This cover closes a 170 mm racing quadcopter and carries its battery and nose camera; 300 are needed a year. Datum: deck plane, centreline, midway between the rotors (x right, y forward, mm). The body offers M2.5 threads at (±15.3, 37.3) and (±6.5, −27), 3 mm pegs 2.5 high at (±17.4, −14.2), and an 18.4 wide tail from y = −31 back. A 22 mm square transmitter at y = 9 ends 0.6 below the deck and needs air. Propellers of 101.6 mm turn at deck height about (±69.5, 55) and (±60.5, −55). The pack, 76 × 33, presses down with 12 N at full thrust. The camera's 22.4 mm square mount centres on (0, 47.5, 12.5), looks 25° up and hangs on two side screws 12.6 above and 12.4 ahead of that centre, along its tilted axes. A 12 mm buzzer sits on top, and a 2.5 mm aerial tube rises at (14, 43.5).

A pack 33 mm wide overlaps the rear propeller discs in plan, so I lift the cradle floor 8 mm above the deck, over the blades. The cradle is 33.6 mm wide and open to the rear. At the deck the cheeks draw in to 17 mm at y = 44, which leaves 2 to 3 mm to the front blades.

The camera can't enter from the front without a large hole in the nose. Its room therefore runs 15 mm back along the lens and then down through the deck. Small ribs in the seat grip the mount's sides. That undercut room, in a doubly curved skin, suits PA12 powder printing at this volume; the powder leaves by the deck.

Two pockets 5.6 mm deep lighten the cradle floor and leave 2.4 mm under the pack. A 2.5 mm relief gives the transmitter air. The rear screws' heads sit 3 mm below the pack. Holes of 3.6 mm drop over the pegs, and the rear notch clears the tail by 0.3 mm.

CAD program (build123d, mm):

```python
"""Upper hull. The deck lies at z = 30 here, so heights are the brief's plus 30."""

import functools
import math
from build123d import *

DECK_Z = 30  # the hull's seat on the body
NOSE_Z = 66.5
STACK_Y = 9
HULL_SCREWS = [(15.3, 37.3), (6.5, -27)]  # the rear pair lies under the battery
HULL_SEAT_Z, HULL_CBORE, HULL_HOLE = 32.5, 5, 3
PEG_AT, PEG_D, PEG_H = (17.4, -14.2), 3, 2.5
BAY_W, BAY_FRONT, BAY_Z, BAY_R = 33.6, 34, 38, 3  # takes a pack of 33 x 76 with corners from R2
DECK_POCKET, DECK_RIB, DECK_POCKET_Y = (13.5, 40, 5.6), 2, 0  # under the cradle
SHIELD_RELIEF = (24, 2.5)  # width and depth of the air space over the video transmitter
BUZZER_Y, BUZZER_D, BUZZER_H, BUZZER_LEAD_Y = 41.5, 12, 6.5, 38.5
AERIAL_AT, AERIAL_HOLE = (14, 43.5), 3  # upright through the nose's right cheek
PLUG_HOLE = 5.4  # under the buzzer: passes a three-way JST SH plug
PRINT_GAP, LEAD_IN = 0.3, 0.4
HULL_RIBS = [
    [(0, 60), (0, 63.5, 38), (0, 74.5, 49), (0, 67.5, 60.5), (0, 55, 64), (0, 49.7)],
    [(7.5, 58.5), (8, 62, 38), (8.7, 72.5, 49), (8, 66, 59.3), (5, 54.5, 63.3), (3.6, 48.9)],
    [(13.5, 53), (14.3, 56.5, 38), (16.5, 65, 49), (14.5, 60.5, 56.5), (8.5, 52.5, 61.5), (6.5, 46.6)],
    [(17, 44), (18, 46, 39), (20, 52, 49), (18, 50, 55.5), (11, 47, 59), (8.1, 42.8)],
    [(19.7, 34), (20, 35, 40), (20.7, 38, 50), (20.3, 37.5, 56.5), (11.5, 37.5, 56), (8.3, 38)],
    [(22.3, 22), (21.3, 22, 39), (20.5, 24, 50), (19.8, 24.5, 57.5), (11, 26, 57), (8.2, 32)],
    [(23.2, 10), (21.7, 10, 38), (19.8, 10, 46), (19, 10, 53.5), (11, 12, 54.5), (8, 25)],
    [(23.2, -2), (21.8, -2, 37), (20.2, -2, 44), (19.2, -4, 52), (11, -2, 53), (8, 18)],
    [(22.6, -11.5), (21.5, -11.5, 35), (20.3, -12, 40), (19.3, -13.5, 48), (11, -12, 49), (8, 12)],
    [(20.1, -17.8), (19.5, -17.5, 33), (18.7, -17.2, 35.3), (16.8, -16.8, 37.5), (10, -16, 43), (7.5, 7)],
    [(15.4, -24.3), (15, -24, 32.5), (14.4, -23.7, 35), (13, -23.3, 37.5), (8, -22, 42), (6.3, 3)],
    [(9.8, -33), (9.5, -32.6, 32.5), (9.2, -32.2, 35), (8.5, -31.5, 39), (5, -27, 43), (3.6, 0)],
    [(0, -36), (0, -35.5, 32.5), (0, -35, 35), (0, -34, 39), (0, -29, 43), (0, -1)]]
PLATE_W = 18.4
HULL_NOTCH_Y = -30.7
CAMERA_TILT = 25
CAMERA = Plane((0, 47.5, 42.5), x_dir=(-1, 0, 0), z_dir=(0, math.cos(math.radians(CAMERA_TILT)), math.sin(math.radians(CAMERA_TILT))))
CAMERA_L = 13
LENS_D = 14
LENS_TIP = 20
LUG_W, LUG_R, LUG_AT = 11.2, 2.1, (12.6, 12.4)  # the yoke's lug, with the height and reach of its side screws
LUG_SEAT_X = 7.6
LUG_CBORE = 6.6
LUG_HOLE = 2.4
YOKE_W = 22.4
YOKE_R = 3
RIB_Y, RIB_R, RIB_L, RIB_CRUSH = 6.5, 1, 7, 0.04  # ribs in the seat take up the yoke's play
CAMERA_BACK = 15  # travel out of its seat
BASE, TOP = (Align.CENTER, Align.CENTER, Align.MIN), (Align.CENTER, Align.CENTER, Align.MAX)
CUT = Mode.SUBTRACT


def both(x, *rest):
    return [(x, *rest), (-x, *rest)]


def waterline(points, side=1):
    """A spline round one half of the frame, square to the centre plane at both ends."""
    points = [Vector(side * p.X, p.Y, p.Z) for p in map(Vector, points)]
    return Edge.make_spline(points, [Vector(points[1].X, 0, 0), Vector(-points[-2].X, 0, 0)], parameters=list(range(len(points))), scale=False)


def faired(cage, count):
    """Points along the cubic spline that these control points span, closest together at its ends."""
    spans = len(cage) - 3
    curve = Edge.make_bspline(cage, [0] * 3 + list(range(spans + 1)) + [spans] * 3, 3).geom_adaptor()
    return [Vector(curve.Value(spans * (k / count - 0.13 * math.sin(2 * math.pi * k / count)))) for k in range(count + 1)]


def skin(cages, count):
    return Solid.make_loft([Wire([waterline(line), waterline(line[::-1], -1)]) for line in zip(*(faired(cage, count) for cage in cages))])


@functools.cache
def hull_skin():
    return skin([[(*rib[0], DECK_Z), *rib[1:-1], (*rib[-1], NOSE_Z)] for rib in HULL_RIBS], 24)


def bore(d, depth):
    """A hole down from z = 0, with a lead-in."""
    return turned((0, 0), (d / 2 + LEAD_IN, 0), (d / 2, -LEAD_IN), (d / 2, -depth), (0, -depth))


def camera_room():
    """The camera's seat with its way in: back along the lens, then down through the deck."""
    half = YOKE_W / 2 + PRINT_GAP
    with BuildPart() as room:
        with BuildSketch(CAMERA.offset(CAMERA_L / 2)):
            RectangleRounded(2 * half, 2 * half, YOKE_R + PRINT_GAP)
        extrude(amount=-CAMERA_L - CAMERA_BACK - 0.5)
        with BuildSketch(Plane(CAMERA.origin, x_dir=CAMERA.y_dir, z_dir=CAMERA.x_dir)) as lug:
            with Locations((0, LUG_AT[1] + LUG_R + 0.3)):
                Rectangle(LUG_AT[0] + LUG_R + 0.3, 2 * LUG_R + CAMERA_BACK + 12, align=(Align.MIN, Align.MAX))
            fillet(lug.vertices().group_by(Axis.X)[-1].sort_by(Axis.Y)[-1], LUG_R + 0.3)
        extrude(amount=LUG_W / 2 + 0.2, both=True)
        with Locations(CAMERA):
            Cylinder(LENS_D / 2 + 0.5, 2 * LENS_TIP, align=BASE)
            with Locations((0, 0, LENS_TIP - 2.5)):  # flares for the lens's field of view
                Cone(LENS_D / 2, LENS_D / 2 + 5.3, 8, align=BASE)
        rear = CAMERA.from_local_coords((0, half, -CAMERA_L / 2 - CAMERA_BACK - 0.5))
        front = CAMERA.from_local_coords((0, -half, CAMERA_L / 2 - CAMERA_BACK + 1))
        lens = CAMERA.from_local_coords((0, -LENS_D / 2, LENS_TIP - CAMERA_BACK + 1))
        with BuildSketch(Plane.YZ):
            Polygon((rear.Y - 0.3, DECK_Z - 1), (front.Y + 5, DECK_Z - 1), (front.Y + 5, CAMERA.origin.Z), (rear.Y - 0.3, BAY_Z + 1), align=None)
        extrude(amount=half, both=True)
        with BuildSketch(Plane.YZ):
            Polygon((front.Y, DECK_Z - 1), (lens.Y, DECK_Z - 1), (lens.Y, CAMERA.origin.Z + 3), (front.Y, CAMERA.origin.Z), align=None)
        extrude(amount=LENS_D / 2 + 0.7, both=True)
        rib = turned((0, 1), (RIB_R, 1), (RIB_R, -RIB_L / 2), (RIB_R / 2, -RIB_L), (0, -RIB_L))
        add([CAMERA * Pos(at) * rib for y in (-RIB_Y, RIB_Y) for at in both(YOKE_W / 2 + RIB_R - RIB_CRUSH, y, CAMERA_L / 2)], mode=CUT)
    return room.part


def lug_place(side):
    """The seat of a camera screw, z outward."""
    at = CAMERA.from_local_coords((0, *LUG_AT))
    return Pos(side * LUG_SEAT_X, at.Y, at.Z) * Rot(Y=90 * side)


@functools.cache
def make_upper_hull():
    with BuildPart() as hull:
        add(hull_skin())
        with BuildSketch(Plane.XY.offset(BAY_Z)):  # battery cradle, open to the rear
            with Locations((0, BAY_FRONT)):
                RectangleRounded(BAY_W, 100, BAY_R, align=(Align.CENTER, Align.MAX))
        extrude(amount=NOSE_Z, mode=CUT)
        with Locations((0, HULL_NOTCH_Y, DECK_Z)):  # clears the tail
            Box(PLATE_W + 2 * PRINT_GAP, 20, 20, align=(Align.CENTER, Align.MAX, Align.CENTER), mode=CUT)
        add(camera_room(), mode=CUT)
        with BuildSketch(Plane.XY.offset(DECK_Z)):
            with Locations(*both((DECK_POCKET[0] + DECK_RIB) / 2, DECK_POCKET_Y)):
                RectangleRounded(*DECK_POCKET[:2], 4)
        extrude(amount=DECK_POCKET[2], mode=CUT)
        with Locations((0, STACK_Y, DECK_Z)):
            Box(SHIELD_RELIEF[0], SHIELD_RELIEF[0] + 6, SHIELD_RELIEF[1], align=BASE, mode=CUT)
        with Locations(lug_place(-1), lug_place(1)):
            Cylinder(LUG_CBORE / 2, 20, align=BASE, mode=CUT)
            Cylinder(LUG_HOLE / 2, 4, align=TOP, mode=CUT)
        with Locations((0, BUZZER_Y, NOSE_Z - BUZZER_H)):
            Cylinder(BUZZER_D / 2 + PRINT_GAP, 2 * BUZZER_H, align=BASE, mode=CUT)
        with Locations((0, BUZZER_LEAD_Y, NOSE_Z)):
            Cylinder(PLUG_HOLE / 2, 14, align=TOP, mode=CUT)
        with Locations(*[p for at in HULL_SCREWS for p in both(*at, HULL_SEAT_Z)]):
            Cylinder(HULL_CBORE / 2, NOSE_Z, align=BASE, mode=CUT)
            Cylinder(HULL_HOLE / 2, 6, align=TOP, mode=CUT)
        add([Pos(p) * Rot(X=180) * bore(PEG_D + 2 * PRINT_GAP, PEG_H + 0.5) for p in both(*PEG_AT, DECK_Z)], mode=CUT)
        add(Pos(*AERIAL_AT, DECK_Z) * Rot(X=180) * bore(AERIAL_HOLE, NOSE_Z - DECK_Z), mode=CUT)
    return hull.part


def turned(*profile):
    """A solid of revolution about z through these (r, z)."""
    with BuildPart() as part:
        with BuildSketch(Plane.XZ):
            Polygon(*profile, align=None)
        revolve()
    return part.part


result = make_upper_hull()
```
